Each corner of a field robot's frame needs a seat for a worm gearbox that steers the leg below, and this same piece holds the top of the steering column. Seen from the steering axis, two 60 mm wide rails meet with their outer faces 100 mm away and their tops level, the column comes up with a neck of 71 mm, the gearbox has four M10 bolts on a 90 mm circle at 45 degrees to the rails, and the deck sheet begins 64 mm inward. The column pushes sideways with up to 13.4 kN and the gearbox twists with 110 N m, while a bearing seat inside the column at this height must stay true; 48 a year, in rain and mud.

A flat plate on top of both rails joins column, frame and gearbox in one piece. It is 160 mm square, reaching 100 mm outward to the rails' faces and 60 mm inward, 4 mm short of the deck. I laser-cut it from S235 with a 71.4 mm hole, which slips over the neck for welding.

The finished thickness is 10 mm. The column's push gives 13,400 / (71 x 10) = 19 MPa in the hole, and the M10 threads get one diameter of length. The steering torque puts only 110 / (4 x 0.045) = 610 N on each bolt.

Welding would pull both the seat and the bearing bore out of true. So the plate is cut from thicker stock and welded to the column first, then faced, drilled and tapped in the clamping in which the column is bored. The later welds to the frame run along the two outer edges, 100 mm from the axis.

CAD program (FreeCAD, mm):

```python
"""Seat plate."""

import math
import FreeCAD as App
import Part
from FreeCAD import Vector

INSET = 100
PLATE = 10  # column, seat and leg plates
WELD_PLAY = 0.4  # a tube or pin in the hole that it is welded into
CORNER_PLATE = 160
SEAT_BOLT_CIRCLE = 90
COLUMN_NECK = 71


def cos(degrees):
    return math.cos(math.radians(degrees))


def sin(degrees):
    return math.sin(math.radians(degrees))


def ring(r, count, start=0):
    return [(r * cos(start + 360 * k / count), r * sin(start + 360 * k / count)) for k in range(count)]


def bore(shape, d, z0, z1, at=((0, 0),)):
    return shape.cut([Part.makeCylinder(d / 2, z1 - z0, Vector(x, y, z0)) for x, y in at])


def pad(w, h, r, z0, z1, at=(0, 0)):
    """A rectangle with round corners, extruded."""
    x, y = at
    box = Part.makeBox(w, h, z1 - z0, Vector(x - w / 2, y - h / 2, z0))
    corners = [e for e in box.Edges if e.BoundBox.ZLength > (z1 - z0) / 2]
    return box.makeFillet(r, corners)


def corner_plate(hole):
    """The frame's corner lies toward +x, -y."""
    plate = pad(CORNER_PLATE, CORNER_PLATE, 3, 0, PLATE, (INSET - CORNER_PLATE / 2, CORNER_PLATE / 2 - INSET))
    return bore(plate, hole + WELD_PLAY, 0, PLATE)


SEAT_HOLES = ring(SEAT_BOLT_CIRCLE / 2, 4, 45)

p = corner_plate(COLUMN_NECK)
p = bore(p, 10, 0, PLATE, SEAT_HOLES)  # M10, for the NMRV 050 flange FA

result = p
Part.show(result)
```
